Half of a toy robot's face, this piece carries the helmet and one jaw on the front of the gearbox. With x from the middle plane, y backward from the main axle and z up from the floor, the gearbox offers a 4.2 mm peg with a flat, 3.8 long, at (10.5, 11.9, 74.2), and a small tab under the chin at y = -6.4 to -4.9, z about 71. The helmet needs a 3.8 mm upright peg at (9, 0.5) from z = 89.3, and the jaw a 4.6 mm sideways peg that can't turn, from x = 21 at (5.9, 79.0). Pressing the helmet puts 10 N on this half; a child fits everything by hand, the mould has no slides, and 100,000 are needed yearly.

The helmet's peg stands 11.4 mm ahead of the gearbox's peg. Without a second support, 10 N would twist that joint with 114 N mm. The chin therefore rests on the tab, which takes about 6.5 N and leaves 3.5 for the peg.

Ending the piece at the middle plane makes it an open cup with 1.15 mm walls. The tool opens sideways, in line with the gearbox's socket and the jaw's peg. ABS suits the push fits.

A lug 1.6 mm thick reaches back from the cheek to the gearbox's peg. Its socket has a flat and two crush ribs that rise toward the floor, so it grips only as it goes home. The jaw's peg stands on a hollow post out to x = 21 and has a flat of its own.

The visor stands 0.7 mm proud and the mouth 0.35, both with bevelled rims.

The part in FreeCAD (millimetres):

```python
"""Left face."""

import math
import FreeCAD as App
import Part
from FreeCAD import Vector

WALL = 1.15
DRAFT = 1.0
SLIGHT = 0.7  # draft of ribs, pegs and bores
PEG_DRAFT = 0.8
GRIP = 0.05  # press fits that a child opens and shuts: the peg flattens the points of the crush ribs
RIBS, RIB_TIP, FLUTE = 3, 0.04, 0.06  # pointed crush ribs of a socket: count, width at the tip, and the gap round the peg between them
KEY_HALF = 48  # half the angle that the flat of a keyed peg spans
LAND = 3.0  # straight length of a press fit
LEAD = 0.3  # lead-in chamfers
AXLE_Z = 41.4
CASE_TILT = 43.5


def polar(radius, angle, about=(0, 0)):
    return about[0] + radius * math.cos(math.radians(angle)), about[1] + radius * math.sin(math.radians(angle))


def bearing(a, b):
    """Direction from a to b, in degrees."""
    return math.degrees(math.atan2(b[1] - a[1], b[0] - a[0]))


CASE_X = 10.5
HEAD_PEG, HEAD_PEG_D, HEAD_PEG_L = (31.2, 15.6), 4.2, 3.8
HEAD_SOCKET, HEAD_SOCKET_D = (9, 0.5), 3.8
FACE_X, FACE_TOP, FACE_BACK, FACE_LUG_X = 15.8, 89.3, 2.9, 14.2
FACE_FRONT = [(-3, 68.9), (5.1, 70.3), (7.1, 77.5), (FACE_X, 77.9, 0.8), (FACE_X, FACE_TOP - 0.15), (HEAD_SOCKET[0], FACE_TOP), (-3, FACE_TOP - 0.25)]
FACE_PLAN = [(-3, -12.3), (17, -7), (17, FACE_BACK - 0.1), (FACE_LUG_X, FACE_BACK), (-3, FACE_BACK - 0.35)]
FACE_SIDE = [(-15, 66), (-12, 67), (8, 79), (8, 95), (-15, 95)]
FACE_ROOM = [*FACE_FRONT[:4], (FACE_X, FACE_TOP - 0.5), FACE_FRONT[-1]], [*FACE_PLAN[:2], (17, FACE_BACK - 0.6), FACE_PLAN[-1]]  # front, plan
VISOR = [(0, 76.4), (14.9, 78.9), (14.9, 88.6), (0, 88.9)]
MOUTH = [(0, 71.1), (5.4, 72), (7.1, 78.6), (0, 78.8)]
JAW_AT, JAW_TILT = (12.5, 85.3), 20
JAW_X = (7.4, 21, 26.5)  # tip, inner rim, outer face
JAW_PEG, JAW_PEG_D, JAW_PEG_L = (-8.4, -3.7), 4.6, 3.3


def at_x(x):
    """Sketch plane across the robot; points are (y, z)."""
    return App.Placement(Vector(x, 0, 0), App.Rotation(Vector(1, 1, 1), 120))


def at_y(y):
    """Points are (x, z); the normal is -y."""
    return App.Placement(Vector(0, y, 0), App.Rotation(Vector(1, 0, 0), 90))


def at_z(z):
    """Points are (x, y)."""
    return App.Placement(Vector(0, 0, z), App.Rotation())


def line(a, b):
    return Part.LineSegment(Vector(*a), Vector(*b)).toShape()


def arc(a, b, c):
    return Part.Arc(Vector(*a), Vector(*b), Vector(*c)).toShape()


def corners(points):
    """Each corner with its radius, the directions into and out of it, and which way round the outline runs."""
    spots = [Vector(*p[:2]) for p in points]
    sense = math.copysign(1, sum(a.cross(b).z for a, b in zip(spots, spots[1:] + spots[:1])))
    for k, p in enumerate(points):
        into, out = (spots[k] - spots[k - 1]).normalize(), (spots[(k + 1) % len(spots)] - spots[k]).normalize()
        yield spots[k], p[2] if len(p) > 2 else 0, into, out, sense


def inset(points, by):
    """The outline moved inward, its corner radii following."""
    moved = []
    for spot, radius, into, out, sense in corners(points):
        inward = Vector(0, 0, sense).cross(into + out) * (1 / (1 + into.dot(out)))
        convex = math.copysign(1, into.cross(out).z * sense)
        moved.append((spot.x + by * inward.x, spot.y + by * inward.y, radius and max(radius - convex * by, 0.25)))
    return moved


def sketch(points, plane):
    """A wire from corners (a, b) or rounded corners (a, b, radius)."""
    runs = []
    for spot, radius, into, out, _ in corners(points):
        half = math.acos(max(-1, min(1, into.dot(out)))) / 2
        reach = radius * math.tan(half)
        middle = spot + (out - into).normalize() * (radius * (1 / math.cos(half) - 1)) if radius else None
        runs.append((spot - into * reach, middle, spot + out * reach))
    edges = []
    for (start, middle, end), following in zip(runs, runs[1:] + runs[:1]):
        if middle is not None:
            edges.append(arc(start, middle, end))
        edges.append(line(end, following[0]))
    return onto(plane, edges)


def onto(plane, edges):
    """The wire of these edges, laid on the plane."""
    wire = Part.Wire(edges)
    wire.Placement = plane
    return wire


def tapered(points, x, amount, draft=DRAFT):
    """A drafted extrusion that stands on x."""
    end = inset(points, abs(amount) * math.tan(math.radians(draft)))
    return Part.makeLoft([sketch(points, at_x(x)), sketch(end, at_x(x + amount))], True)


def coned(centre, d, x, amount, draft=SLIGHT):
    """A drafted peg or bore."""
    end = d / 2 - abs(amount) * math.tan(math.radians(draft))
    return Part.makeCone(d / 2, end, abs(amount), Vector(x, *centre), Vector(math.copysign(1, amount), 0, 0))


def keyed(centre, d, plane, facing=0):
    """A round section with one flat."""
    a, b, c = (polar(d / 2, facing + angle, centre) for angle in (KEY_HALF, 180, -KEY_HALF))
    return onto(plane, [arc(a, b, c), line(c, a)])


def ribbed(centre, d, plane, flat, grip=GRIP, gap=FLUTE):
    """The socket for a peg of diameter d, which bears only on its pointed ribs; flat is the direction of a key face, which takes the place of one rib."""
    wall, point = d / 2 + gap, (d - grip) / 2
    tip, foot = math.degrees(RIB_TIP / 2 / point), math.degrees((RIB_TIP / 2 + wall - point) / wall)
    key = math.degrees(math.acos(d / 2 * math.cos(math.radians(KEY_HALF)) / wall))
    halves, step, edges = [key, *[foot] * (RIBS - 1)], 360 / RIBS, []
    for k, half in enumerate(halves):
        at, following = flat + k * step, halves[(k + 1) % RIBS]
        rib = [polar(r, at + angle, centre) for r, angle in ((wall, -half), (point, -tip), (point, 0), (point, tip), (wall, half))]
        if k == 0:
            edges.append(line(rib[0], rib[-1]))
        else:
            edges += [line(*rib[:2]), arc(*rib[1:4]), line(*rib[3:])]
        edges.append(arc(rib[-1], polar(wall, at + step / 2, centre), polar(wall, at + step - following, centre)))
    return onto(plane, edges)


def slimmed(d, length):
    """The diameter of a keyed peg, and of its socket, so far from the root."""
    return d - 2 * length * math.tan(math.radians(PEG_DRAFT))


def keyed_peg(centre, d, x, length, facing):
    """A keyed peg that stands on x, through its sections: root, end and chamfer."""
    end = slimmed(d, length - LEAD)
    sections = [keyed(centre, size, at_x(x + along), facing) for along, size in ((0, d), (length - LEAD, end), (length, end - 2 * LEAD))]
    return Part.makeLoft(sections, True, True)


def keyed_socket(centre, d, x, length, facing):
    """Its ribs rise toward the floor, so the peg grips only as it goes home."""
    sections = [ribbed(centre, slimmed(d, along), at_x(x + along), facing, grip) for along, grip in ((0, GRIP / 2), (length + 0.2, GRIP))]
    return Part.makeLoft(sections, True)


def lead_in(centre, d, x, way):
    """The chamfer at the mouth of a bore that runs from x along way (1 or -1)."""
    return Part.makeCone(d / 2 + LEAD, d / 2 - 0.1, LEAD + 0.1, Vector(x, *centre), Vector(way, 0, 0))


def to_robot(spot, origin=(0, AXLE_Z), tilt=CASE_TILT):
    """(y, z) of a point of the case, or of another tilted piece."""
    return polar(math.hypot(*spot), bearing((0, 0), spot) + tilt, origin)


def face_body(front, plan, by=0.0):
    body = Part.Face(sketch(inset(front, by), at_y(-20))).extrude(Vector(0, 40, 0))
    body = body.common(Part.Face(sketch(inset(plan, by), at_z(60))).extrude(Vector(0, 0, 40)))
    return body.common(tapered(inset(FACE_SIDE, by), 0, 17))


socket, peg = to_robot(HEAD_PEG), to_robot(JAW_PEG, JAW_AT, JAW_TILT)

relief = []
(x0, y0), (x1, y1) = FACE_PLAN[:2]
for outline, proud in ((VISOR, 0.7), (MOUTH, 0.35)):  # both stand out with a bevelled rim
    top = [(x if spot[0] else 0, z) for spot, (x, z, _) in zip(outline, inset(outline, 0.9 * (proud + 0.2)))]
    sections = []
    for points, out in ((outline, -0.2), (top, proud)):
        rim = [Vector(x, y0 + (y1 - y0) * (x - x0) / (x1 - x0) - out, z) for x, z in points]
        sections.append(Part.makePolygon(rim + rim[:1]))
    relief.append(Part.makeLoft(sections, True))

face = face_body(FACE_FRONT, FACE_PLAN)
for piece in relief:
    face = face.fuse(piece)
face = face.cut(face_body(*FACE_ROOM, WALL))

# a lug reaches back to the keyed peg of the case
lug = [(2, 78.6), (3, 78.4), (3, 75.7, 1.5), (8, 75.7), (socket[0], socket[1] - 4.6, 2.6), (socket[0] + 4.6, socket[1], 2.6), (7, 87.8), (2, 87.8)]
face = face.fuse(Part.Face(sketch(lug, at_x(FACE_LUG_X))).extrude(Vector(FACE_X - FACE_LUG_X, 0, 0)))
face = face.fuse(coned(socket, HEAD_PEG_D + 2.5, FACE_LUG_X, CASE_X - FACE_LUG_X)).removeSplitter()
face = face.cut(keyed_socket(socket, HEAD_PEG_D, CASE_X, HEAD_PEG_L, 90 + CASE_TILT))
face = face.cut(lead_in(socket, HEAD_PEG_D, CASE_X, 1))

# pegs for the jaw and the helmet
face = face.fuse(coned(peg, JAW_PEG_D + 1.1, FACE_X - 0.5, JAW_X[1] - FACE_X + 0.5))
face = face.fuse(keyed_peg(peg, JAW_PEG_D, JAW_X[1], JAW_PEG_L, 90 + JAW_TILT))
face = face.cut(coned(peg, 2.8, FACE_LUG_X, JAW_X[1] - WALL - FACE_LUG_X))
face = face.fuse(Part.makeCylinder(HEAD_SOCKET_D / 2, LAND + 0.2, Vector(*HEAD_SOCKET, FACE_TOP - 0.5)))
face = face.fuse(Part.makeCone(HEAD_SOCKET_D / 2, HEAD_SOCKET_D / 2 - 0.4, 0.5, Vector(*HEAD_SOCKET, FACE_TOP + LAND - 0.3)))

result = face.removeSplitter()
Part.show(result)
```
